The shin frame of a prosthetic knee carries a damper between knee and shin tube. Datum: knee axis; x back, y sideways, z up; mm.

- Knee: 22 mm axle, y -36 to 33.6; the hub with washers fills y ±29.
- Battery: in the axle; its lead leaves at y 33.6, runs down the frame's outside under the cover, and goes in through a rubber sleeve of 9 mm at x 0, z -37.
- Damper: swings on pins at z -176, between bosses at y ±15.3; it goes in from above, and its leads are reached from behind.
- Stops: cross pin, 10 x 70, at x -18.2, z -13.4; pad, 8 x 46, at x -39, top at z 4.
- Tube clamp: a slit bush of 38 fills the lower end from z -244 to -204; a ring of 44 bore squeezes it from outside. An M4 set screw in the bush, at z -208 on the +y side, reaches into the frame and keeps the bush in place.
- Circuit board, 40 x 47, upright at x -32, z -46 to 1.
- Covers: rubber sleeves of 6 mm, each side, at x/z -29.5/-4.5, -14.5/-50, 9/-77, 24/-104.
- Load: 8.1 kN pulls axle and damper pins apart; 1,226 N weight.
- Room: 76 wide; the thigh folds down behind.
- 3,000 a year.

Thin curved walls round a damper, with thick places where the pins and the pad sit, call for a casting. I take A356, investment cast and treated to T6, then machine the seats.

The wall is 2.5 mm at its thinnest, and 4 mm below z -130, round the window and the damper's pins. The flats inside, for the ears and the board, thicken it toward the top, to 7 to 8 mm at the sides and about 12 mm in front, under the pad. The front stays closed and carries the load and the board. Above about z -115 the back is open, so that the thigh can fold down.

The ears are about 7.3 mm thick. On the side where the axle ends at y 33.6 it bears over 4.5 mm: 4.07 kN / (22 x 4.5) = 41 MPa. A set screw holds the axle. It enters from behind and below, clear of the crown that the damper loads.

Each damper pin has an M10 x 1 thread in a wall 8.5 mm thick. Its edge has the least margin, an estimated 165 MPa against a yield near 185, to be tested.

A window, 28 mm wide, gives access to the damper's leads and tapers into the 3 mm slit of the neck. The neck is 44 mm outside and bored to 38, thin enough for the ring to close.

The model, in build123d:

```python
"""Frame."""

import math
from bisect import bisect
from functools import cache
from itertools import accumulate
from build123d import *

FLEXION = 125
TRUNNION_Z = -176
X, Y, Z = Vector(1, 0, 0), Vector(0, 1, 0), Vector(0, 0, 1)
SIDES = (-1, 1)
PIN_GRIP = 0.03  # a pressed pin's hole is reamed so much under its size
FRAME_WALL, FRAME_LOW_WALL, FRAME_THINS = 2.5, 4, -130  # the wall is thicker round window and trunnions
FRAME_ROWS = ((-211, -23, 23, 23, 2), (-200, -24.5, 24, 24, 2), (-178, -26, 27, 25, 2.2), (-160, -27, 34, 26.5, 2.4), (-137, -28, 41, 28.5, 2.6),
              (-98, -31, 51, 31.5, 2.7), (-63, -35, 48, 34, 3), (-40, -39, 46, 35.5, 3.3), (-20, -43, 46.5, 36, 3.5), (6, -46, 47, 36.5, 3.6), (23, -47, 47, 36.7, 3.6))
FRAME_ROOM_ROWS = tuple((z, front + wall, rear - wall, half - wall, n) for z, front, rear, half, n in FRAME_ROWS for wall in [FRAME_LOW_WALL if z < FRAME_THINS else FRAME_WALL])
FRAME_TOP, EAR_TOP, FRAME_INNER_X, FRAME_INNER_Y = 3, 19, -34, 28.5  # front wall, ears and the flats inside them
FRAME_EDGE = ((-60, FRAME_TOP), (-22, FRAME_TOP, 6), (-16, EAR_TOP, 14), (20, EAR_TOP, 17), (20, -10, 30), (15, -45, 20), (23, -68, 20), (33, -95, 20), (54, -125, 6), (60, -125))  # x, z, radius
EAR_Y, EAR_SEAT, EAR_FRONT, EAR_CORNER = 29.1, 17, -23, 6.2  # the ears' milled inner faces, and how far these reach below and ahead of the axis
NECK_D, NECK_CAST_D, NECK_BLEND, NECK_BORE, NECK_TOP, NECK_BOTTOM, SLIT = 44, 45.8, 3, 38, -211, -244, 3
TRUNNION_IN, TRUNNION_OUT = 16, 24.5  # the frame's wall at the trunnions
WINDOW_SIDE, WINDOW_TIP = ((14, -142, 9), (14, -181, 25)), (0, -211, 6.2)  # y, z, radius: reaches the motors and their leads from behind, and tapers into the slit
WINDOW_EDGE = (*WINDOW_SIDE, WINDOW_TIP, *((-y, z, r) for y, z, r in reversed(WINDOW_SIDE)))
KEEPER_Z, NECK_BORE_END = -208, -203  # set screw of the inner clamp, and the end of its seat
LEAD_WAY_Y, LEAD_WAY_W, LEAD_HOLE_Z, LEAD_HOLE = 33.6, 5, -37, 9  # the battery's lead lies in a groove under the outer guard
GUARD_PEGS = ((-29.5, -4.5), (-14.5, -50), (9, -77), (24, -104))  # x, z: in the frame
GROMMET_D = 6
NOSE_UNDER = 4
CRANK = 29
CHEEK_ANGLE = 12
CHEEK_R = 10
STOP_D = 10
STOP_R = 22.6
STOP_ANGLE = CHEEK_ANGLE - math.degrees(math.acos((CRANK ** 2 + STOP_R ** 2 - (CHEEK_R + STOP_D / 2) ** 2) / (2 * CRANK * STOP_R)))
STOP_PIN = (STOP_R * math.cos(math.radians(STOP_ANGLE - FLEXION)), STOP_R * math.sin(math.radians(STOP_ANGLE - FLEXION)))
PAD_X = -39
PAD_L = 8
PAD_W = 46
PAD_T = 2
PAD_CORNER = 3.2
AXLE_D = 22
AXLE_SCREW_Y = -32.7
AXLE_SCREW_ANGLE, AXLE_SPOT_R, AXLE_SPOT_D = -35, 21.5, 5  # the screw enters by a spot face from behind and below, clear of the ear's crown, which bears the damper's push
TRUNNION_THREAD = 10
TRUNNION_HEAD = 16
BOARD_SCREWS = [(s * 17, z) for z in (-2.5, -22) for s in SIDES]  # y, z


def polar(r, angle):
    return r * math.cos(math.radians(angle)), r * math.sin(math.radians(angle))


def xz(point, y=0):
    return Vector(point[0], y, point[1])


def outline(points, plane=Plane.XZ, radius=0):
    """A polygon; a third number at a corner, or else radius, rounds it."""
    with BuildSketch(plane) as sketch:
        with BuildLine():
            Polyline(*[p[:2] for p in points], close=True)
        make_face()
        for p in points:
            if r := (p[2] if len(p) > 2 else radius):
                fillet(sketch.vertices().sort_by_distance((*p[:2], 0))[0], r)
    return sketch.sketch


def mirrored(half):
    """A plan that is symmetric in y, from the points of one side."""
    return [*half, *[(p[0], -p[1], *p[2:]) for p in reversed(half)]]


def rod(start, along, d, length, mode=Mode.ADD):
    with Locations(Plane(start, z_dir=along)):
        Cylinder(d / 2, length, align=(Align.CENTER, Align.CENTER, Align.MIN), mode=mode)


def taper(start, along, d0, d1, length, mode=Mode.ADD):
    with Locations(Plane(start, z_dir=along)):
        Cone(d0 / 2, d1 / 2, length, align=(Align.CENTER, Align.CENTER, Align.MIN), mode=mode)


def hole(mouth, along, d, depth, sink=0):
    """sink: the diameter of a 90 degree countersink or lead-in."""
    rod(mouth, along, d, depth, Mode.SUBTRACT)
    if sink:
        taper(mouth, along, sink, d, (sink - d) / 2, Mode.SUBTRACT)


def block(x0, x1, y0, y1, z0, z1, mode=Mode.ADD):
    with Locations(((x0 + x1) / 2, (y0 + y1) / 2, (z0 + z1) / 2)):
        Box(abs(x1 - x0), abs(y1 - y0), abs(z1 - z0), mode=mode)


def spaced(fine, shares):
    """The points at these shares of a polyline's length."""
    run = [0, *accumulate((b - a).length for a, b in zip(fine, fine[1:]))]
    spots = [(bisect(run, s := run[-1] * share) - 1, s) for share in shares]
    return [fine[i] + (fine[i + 1] - fine[i]) * ((s - run[i]) / (run[i + 1] - run[i])) for i, s in spots]


def rounded_square(angle, fullness):
    """Sine and cosine of the angle, drawn out to a curve of that fullness (front, rear)."""
    c, s = polar(1, angle)
    n = fullness[-1 if s > 0 else 0]
    return [v / (abs(s) ** n + abs(c) ** n) ** (1 / n) for v in (s, c)]


def closed_curve(fine, count=24):
    return Wire([Edge.make_spline(spaced(fine, [(k + 0.5) / count for k in range(count)]), periodic=True, parameters=list(range(count + 1)))])


def oval(row, inset=0):
    z, front, rear, half, *fullness = row
    return closed_curve([Vector((front + rear) / 2 + s * ((rear - front) / 2 - inset), c * (half - inset), z) for k in range(721) for s, c in [rounded_square(k / 2, fullness)]])


def row_at(rows, z):
    """The row at height z, on curves that pass through the given rows without overshoot."""
    rates = [[(v - u) / (b[0] - a[0]) for u, v in zip(a, b)] for a, b in zip(rows, rows[1:])]
    slopes = [rates[0], *([2 * p * q / (p + q) if p * q > 0 else 0 for p, q in zip(a, b)] for a, b in zip(rates, rates[1:])), rates[-1]]
    k = min(max(bisect([r[0] for r in rows], z) - 1, 0), len(rows) - 2)
    h = rows[k + 1][0] - rows[k][0]
    t = (z - rows[k][0]) / h
    return [(1 + 2 * t) * (1 - t) ** 2 * a + t * (1 - t) ** 2 * h * p + t * t * (3 - 2 * t) * b + t * t * (t - 1) * h * q
            for a, b, p, q in zip(rows[k], rows[k + 1], slopes[k], slopes[k + 1])]


def levels(z0, z1, step):
    count = max(round((z1 - z0) / step), 4)
    return [z0 + (z1 - z0) * k / count for k in range(count + 1)]


@cache
def skin(rows, inset=0, bottom=None, top=None, step=14, section=oval):
    """A smooth upright solid through rows; inset gives the room inside a wall."""
    return Solid.make_loft([section(row_at(rows, z), inset) for z in levels(rows[0][0] if bottom is None else bottom, rows[-1][0] if top is None else top, step)])


def turned(points):
    """Revolves a half section of (radius, z) about z."""
    revolve(outline(points), Axis.Z)


def tapped(mouth, along, d, length, core, depth):
    hole(mouth, along, d, length)
    hole(mouth, along, core, depth)


def frame_outside():
    return skin(FRAME_ROWS, step=6)


@cache
def frame_room():
    """The inside of the frame as cast, with flats for the trunnions, the ears and the board."""
    top = FRAME_ROWS[-1][0]
    half = [(TRUNNION_IN, NECK_TOP), (TRUNNION_IN, TRUNNION_Z + 10), (FRAME_INNER_Y, TRUNNION_Z + 36), (FRAME_INNER_Y, top + 4)]
    with BuildPart() as room:
        extrude(outline([*half, *[(-y, z) for y, z in reversed(half)]], Plane.YZ.offset(FRAME_INNER_X)), 90, dir=X)
        add(skin(FRAME_ROOM_ROWS, 0, KEEPER_Z + 4, top + 2, 6), mode=Mode.INTERSECT)
    return room.part


def above_frame():
    with BuildPart() as above:
        extrude(outline([*FRAME_EDGE, (60, 45), (-60, 45)]), 60, both=True)
    return above.part


def pad_edge(grow=0):
    return mirrored([(s * (PAD_L / 2 + grow), -PAD_W / 2 - grow, PAD_CORNER + grow) for s in SIDES])


def axle_screw_seat():
    """The middle of the axle screw's spot face, and its outward direction."""
    out = xz(polar(1, AXLE_SCREW_ANGLE))
    return out * AXLE_SPOT_R + Y * AXLE_SCREW_Y, out


r = NECK_D / 2
with BuildPart() as neck:
    turned([(0, NECK_BOTTOM), (r, NECK_BOTTOM), (r, NECK_TOP, NECK_BLEND), (r + 4, NECK_TOP), (r + 4, NECK_TOP + 1), (0, NECK_TOP + 1)])
    rod((0, 0, NECK_TOP), -Z, NECK_CAST_D, NECK_TOP - NECK_BOTTOM, Mode.INTERSECT)
with BuildPart() as frame:
    add(frame_outside())
    add(frame_room(), mode=Mode.SUBTRACT)
    add(above_frame(), mode=Mode.SUBTRACT)
    add(neck.part)
    hole((0, 0, NECK_BOTTOM), Z, NECK_BORE, NECK_BORE_END - NECK_BOTTOM, NECK_BORE + 1)
    block(0, 30, -SLIT / 2, SLIT / 2, NECK_BOTTOM, TRUNNION_Z, Mode.SUBTRACT)
    extrude(outline(WINDOW_EDGE, Plane.YZ), 50, dir=X, mode=Mode.SUBTRACT)
    extrude(outline(mirrored([(EAR_FRONT, EAR_Y, EAR_CORNER), (40, EAR_Y)]), Plane.XY.offset(-EAR_SEAT)), 40, dir=Z, mode=Mode.SUBTRACT)
    extrude(outline(pad_edge(), Plane((PAD_X, 0, NOSE_UNDER - PAD_T))), PAD_T, mode=Mode.SUBTRACT)
    hole((0, -40, 0), Y, AXLE_D, 80)
    hole(xz(STOP_PIN, -40), Y, STOP_D - PIN_GRIP, 80)
    mouth, out = axle_screw_seat()
    hole(mouth, out, AXLE_SPOT_D, 5)
    hole(mouth, -out, 4, AXLE_SPOT_R)
    block(-LEAD_WAY_W / 2, LEAD_WAY_W / 2, LEAD_WAY_Y, 40, LEAD_HOLE_Z, 0, Mode.SUBTRACT)
    hole((0, 0, LEAD_HOLE_Z), Y, LEAD_HOLE + 0.1, 40)
    for s in SIDES:
        hole((0, s * TRUNNION_OUT, TRUNNION_Z), Y * s, TRUNNION_HEAD + 1, 5)
        hole((0, s * TRUNNION_OUT, TRUNNION_Z), Y * -s, TRUNNION_THREAD, TRUNNION_OUT - TRUNNION_IN)
        for peg in GUARD_PEGS:
            hole(xz(peg, s * 40), Y * -s, GROMMET_D + 0.1, 20)
    for y, z in BOARD_SCREWS:
        tapped((FRAME_INNER_X, y, z), -X, 2, 5, 1.6, 5.7)
    hole((0, 30, KEEPER_Z), -Y, 4.2, 15)

result = frame.part
```
